The rear ball bearing of a robot joint's motor shaft slides into its seat and has to be kept there. Your part does that.

Take the front face of the housing wall as z = 0, with z toward the motor. The bearing is 25 x 37 x 7 and its outer ring ends flush at z = 0. Three M3 threads in the wall lie on a 47 mm circle, evenly spaced. In front of the bearing the shaft is 28 across and turns at up to 3,030 rpm. The rotor begins at z = 5.5, and the room round the part is 62 across.

The gear can push the shaft forward with an estimated 120 N. The part sits beside magnets and cannot be reached once the motor is in. 600 a year.

A flat ring is enough, because the bearing ends flush with the wall. It is cut by laser from 1 mm stainless 304, which needs no coating and is hardly magnetic, then tumbled so that no burr can come loose inside the motor.

The bore is 34. It covers the outermost 1.5 mm of the 37 mm outer ring and clears the 28 mm shaft by 3 all round. The outside is 54, which leaves 1.8 of metal beyond the 3.4 screw holes and stays well within the 62 of room.

The ring is loaded in bending, 5.75 mm inward from the screws. If only a 12 mm wide strip at each screw carries the 120 N, the stress is 120 × 5.75 / (3 × 12 × 1² / 6) = 115 MPa, below the steel's yield of about 205. With button heads 1.65 high on top, it ends 2.85 short of the rotor.

CAD program (build123d, mm):

```python
"""Bearing retainer large."""

import math
from types import SimpleNamespace
from build123d import *

SHOULDER_OUT = 135.85
DOWEL_PLAY, DOWEL_FLOAT = 0.02, 0.5  # a dowel that only clocks a piece lies in a slot: its play across, and its room each way along it
RETAINER_T = 1
LARGE = SimpleNamespace(
    d=117, wall=4, end=60.5, rim=-41, branch=116, neck=60, spigot=107, spigot_l=11, throat=93, blend=4, reach=SHOULDER_OUT - 60, band=11.5, m=4,
    gear=110, gear_boss=90, gear_pcd=102, gear_screws=12, out=85, out_pcd=77, teeth=64, pilot=56,  # size 25 strain wave gear
    face=59, land=104, gear_top=51, seat=28, gear_back=25, wave_z=39, ledge=15.5,
    stator=85, stack=13, coil=5.5, stator_bore=63, rotor_bore=51, stator_rim=2.2, stack_z=4.5, barrel=93,
    bearing=(25, 37, 7), seal=(28, 37, 4), tube=20, tube_bore=17, tail=27, wall_front=-3, wall_back=-12,
    retainer=(47, 54), star=70, spoke=(5, 3), friction=33, clutch=(39.6, 25.5, 0.5), cones=1, cone=0.2, solenoid=(37, 180),
    hub=33, disc=52, lines=1000, optic=(24, 90), magnet=35, poles=(32, 1.5), sensor=(15.3, 180),
    window=(-36, 10, 50), lead=(9, 40, -20), post_r=48, posts=(55, -55, 115, -115), board=104, flats=(-44, 41), pegs=[],
    ties=[(13, 0, 0), (36, 22, 0)], plate_w=8, plate=[[(36, 22), 55, (11, 30), (13, 0), -55]],
    ring_screw=10, gear_screw=35, out_screw=12, name="large", rated=108, peak=150)  # the motor gives 1.4 x 101 x 0.8 = 113 N m, the gear bears 108
CLEAR = {3: 3.4, 4: 4.5, 5: 5.5, 6: 6.6, 8: 9}
RISE = (0, 0, 1)


def polar(r, angle, z=0):
    return (r * math.cos(math.radians(angle)), r * math.sin(math.radians(angle)), z)


def circle_of(pcd, count, z, start=0):
    return [polar(pcd / 2, start + k * 360 / count, z) for k in range(count)]


def drill(bores):
    """Cuts drilled, tapped, reamed and countersunk holes into the part that is being built."""
    tools = []
    for b in bores:
        r = b.d / 2
        wall = b.tap / 2 or r
        thread = [(wall, b.thread)] if b.tap else []
        mouth = [(wall, b.sink / 2 - wall), (b.sink / 2 + 0.3, -0.3)] if b.sink else [(wall, -0.3)]
        outline = [(0, -0.3), (0, b.depth), (r, b.depth - 0.6 * r), *thread, *mouth]
        face = Face(Wire.make_polygon([(x, 0, z) for x, z in outline]))
        tools.append(Plane(b.at, z_dir=b.along) * Rot(0, 0, 30) * Solid.revolve(face, 360, Axis.Z))
    add(tools, mode=Mode.SUBTRACT)


def dowel_slot_sketch(slot):
    """It points at the round fit, so it only clocks the piece, and the distance between the two need not match."""
    at, centre = Vector(slot.at[:2]), Vector(slot.toward[:2])
    with BuildSketch() as flat:
        SlotCenterPoint(at, at + (centre - at).normalized() * DOWEL_FLOAT, slot.d + DOWEL_PLAY)
    return flat.sketch


def cut_slot(slot):
    """Cuts a dowel's slot through the part that is being built."""
    extrude(dowel_slot_sketch(slot), slot.through, dir=RISE, mode=Mode.SUBTRACT)


def cut_plate(sketch, thickness, bores=(), slot=None):
    with BuildPart() as plate:
        extrude(sketch, thickness, dir=RISE)
        if bores:
            drill(bores)
        if slot:
            cut_slot(slot)
    return plate.part


def retainer_screws(j, z):
    return circle_of(j.retainer[0], 3, z, j.solenoid[1] + 60)


j = LARGE

with BuildSketch() as flat:
    Circle(j.retainer[1] / 2)
    Circle(j.bearing[1] / 2 - 1.5, mode=Mode.SUBTRACT)
    with Locations(*retainer_screws(j, 0)):
        Circle(CLEAR[3] / 2, mode=Mode.SUBTRACT)

result = cut_plate(flat.sketch, RETAINER_T)
```
